A stainless dust band, 82 mm wide and 0.1 mm thick, rises through the moving table of a linear slide and has to be carried over each end of the table's deck without rubbing on it. The part turns on a fixed steel pin of 4.9 mm; from the pin's axis, the deck lies 2.5 mm up and must be cleared by at least 3 mm, the floor of the pocket lies 7 mm down and its inner wall 8.2 mm to the side, and the pocket is 44.6 mm wide. The band presses with at most 4 N, the table runs at up to 2 m/s in dusty air where oil would collect dirt, and 4,000 are needed a year.

Without oil, the part must be its own bearing, so I turn it from acetal rod. It runs dry on steel and does not scratch the band.

A diameter of 12 mm carries the band 3.5 mm above the deck and leaves 1 mm over the pocket's floor. The length of 44 mm uses the pocket with 0.3 mm free at each end.

The 5 mm bore has 0.1 mm of play on the pin. At 2 m/s the roller turns at 2,000/(12π) = 53 turns a second, so the bore rubs at 0.8 m/s. The pressure is only 4/(4.9 x 44) = 0.02 MPa, which dry acetal bears.

Both outer edges are chamfered 0.3 mm, because the band is wider than the roller and would otherwise bend over a sharp corner. Turning needs no mould, and a plain tube gives a mould nothing to save.

The model, in CadQuery:

```python
"""Roller."""

import cadquery as cq

ROLLER_D = 12
ROLLER_L = 44
ROLLER_BORE = 5
LEAD_IN = 0.3

result = (
    cq.Workplane("XY")
    .circle(ROLLER_D / 2)
    .extrude(ROLLER_L / 2, both=True)
    .faces("<Z or >Z")
    .chamfer(LEAD_IN)
    .cut(cq.Workplane("XY").circle(ROLLER_BORE / 2).extrude(ROLLER_L, both=True))
)
```
